Up to five flat servo leads run together along a moving arm and over its stand, and something has to keep them in one tidy bundle. Each lead is three 1.1 mm wires side by side at 1.15 mm pitch. They lie two abreast and three layers deep, which makes a bundle 7.0 mm wide and 3.4 mm high.

The clip hangs on the leads alone and touches nothing else. It must go on and come off by hand after the plugs are fitted, because the plugs are wider than the bundle. It must not nip the insulation. Each arm takes seven, so make that fourteen a year.

Since the plugs are already on, a closed ring is out. The clip is a slit band with an opening of 7.2 × 3.6 mm, 0.2 mm more than the bundle each way, so it holds the leads together without crushing them.

The slit is 0.7 mm wide, in one short side. A flat lead is 1.1 mm thick and goes in edgewise, one at a time. The band springs open by 0.4 mm to let it pass, then closes behind it.

A wall of 0.9 mm is thin enough to give that much, and 6.4 mm of length keeps the clip square on the leads. It is printed in PLA standing on end, so each bead runs round the band and the opening bends the beads instead of pulling layers apart.

The model, in OpenSCAD:

```openscad
// Cable clip. A slit band round five flat leads, which run along x.

$fn = 96;

clip_l = 6.4;
clip_in_w = 7.2;
clip_in_h = 3.6;
clip_wall = 0.9;
clip_slit = 0.7;

module rounded_rectangle(w, h, r) {
    offset(r = r)
        square([w - 2 * r, h - 2 * r], center = true);
}

module clip_profile() {
    difference() {
        rounded_rectangle(clip_in_w + 2 * clip_wall, clip_in_h + 2 * clip_wall, clip_wall / 2);
        square([clip_in_w, clip_in_h], center = true);
        translate([clip_in_w / 2, 0])  // the leads go in edgewise
            square([4 * clip_wall, clip_slit], center = true);
    }
}

rotate([90, 0, 90])
    linear_extrude(height = clip_l, center = true)
        clip_profile();
```
